The open side of a mains control box, 368 mm long and 417 mm high, needs a removable lid that also carries the rotary handle of the main switch; 30 a year, indoors. Measured from the box's lower edge and the middle of its length, M4 threads wait at 5 mm height 92 mm to each side, at 45 and 226 mm height 173 mm to each side, and at 406 mm height 58 and 173 mm to each side. The handle has a 66 mm square base and a 22 mm threaded neck, sits 95 mm forward of the middle at 245 mm height, and is pushed and turned by hand; the lid must be earthed through its rim, and nothing may stand into the box except the handle's neck and coupling.

The lid is a flat 2 mm sheet of 5052, 368 × 417 mm with 4 mm corners. Ten 4.5 mm holes match the box's threads. The rim is masked during powder coating, so bare metal meets bare metal and earths the lid.

A flat sheet this large gives when the handle is pushed. Two ribs stiffen it, pressed 3 mm outward so that the inside stays free. One, 286 mm long, runs across the top at 366 mm height. The other is at 250 mm, almost level with the handle; it is 206 mm long and set 50 mm rearward, which leaves 9 mm beside the handle's base.

The handle's neck passes a 22.5 mm hole.

Holes and ribs are made on a turret press from a sheared blank. The ribs need a forming tool of their own, a cost that 30 lids a year have to carry.

The model, in build123d:

```python
"""Control lid. x runs rearward from the middle of its length and y up from its lower edge; its outer face is on z = 0, and +z points into the box."""

from build123d import *

UP = (0, 0, 1)
RIGHT = (1, 0, 0)
BACK = (0, 1, 0)
SIDES = (-1, 1)
CLEAR = {3: 3.4, 4: 4.5, 5: 5.5, 6: 6.6, 8: 9, 10: 11, 16: 16.5, 20: 20.5, 22: 22.5}
SHEET = 2
LIP = 20
CASE_FLOOR = 10
CONTROL_CASE = (172, 368, 417, 2)
ISOLATOR_AT = (-95, 245)
LID_RIBS, LID_RIB_W, LID_RIB_H = [(0, 366, 280), (50, 250, 200)], 6, 3  # y, z and length of each stiffening rib's crown; its foot reaches 3 further on every side
CUT = Mode.SUBTRACT
BELOW = (Align.CENTER, Align.CENTER, Align.MAX)


def seat(point, way=UP, across=None):
    """A place whose z points along way."""
    way = Vector(way).normalized()
    across = Vector(across or (BACK if abs(way.X) > 0.9 else RIGHT))
    return Location(Plane(origin=point, x_dir=across - way * across.dot(way), z_dir=way))


def seats(points, way=UP, frame=Pos()):
    return [frame * seat(point, way) for point in points]


def slab(w, l, r, z0, z1, frame=Pos(), mode=Mode.ADD):
    with BuildSketch(Plane(frame).offset(z0)) as outline:
        RectangleRounded(w, l, r)
    extrude(outline.sketch, z1 - z0, mode=mode)


def drill(places, d, depth):
    """Holes that go in against each place's z; a tapped hole has its thread's major diameter."""
    with Locations(*places):
        Cylinder(d / 2, depth, align=BELOW, mode=CUT)


def side_holes(case):
    """(y, z) of the screws in a side."""
    _, l, h, rows = case
    edge = l / 2 - LIP / 2 - 1
    upright = [(s * edge, CASE_FLOOR + 35 + k * (h - 55) / rows) for s in SIDES for k in range(rows)]
    return [*upright, *[(k * edge / 3, h - LIP / 2 - 1) for k in (-3, -1, 1, 3)]], [(s * l / 4, CASE_FLOOR / 2) for s in SIDES]


def case_side(case):
    """Lies on z = 0; its x and y are the case's y and z."""
    slab(case[1], case[2], 2 * SHEET, 0, SHEET, Pos(0, case[2] / 2))
    drill(seats([(y, z, SHEET) for row in side_holes(case) for y, z in row]), CLEAR[4], SHEET)


with BuildPart() as p:
    case_side(CONTROL_CASE)
    drill([Pos(*ISOLATOR_AT, SHEET)], CLEAR[22], SHEET)
    for y, z, length in LID_RIBS:
        for root, mode in ((0, Mode.ADD), (SHEET, CUT)):
            with BuildSketch(Plane(Pos(y, z, root - LID_RIB_H))) as top:
                RectangleRounded(length, LID_RIB_W, SHEET)
            with BuildSketch(Plane(Pos(y, z, root))) as foot:
                RectangleRounded(length + 2 * LID_RIB_H, LID_RIB_W + 2 * LID_RIB_H, SHEET + LID_RIB_H)
            loft([top.sketch, foot.sketch], ruled=True, mode=mode)

result = p.part
```
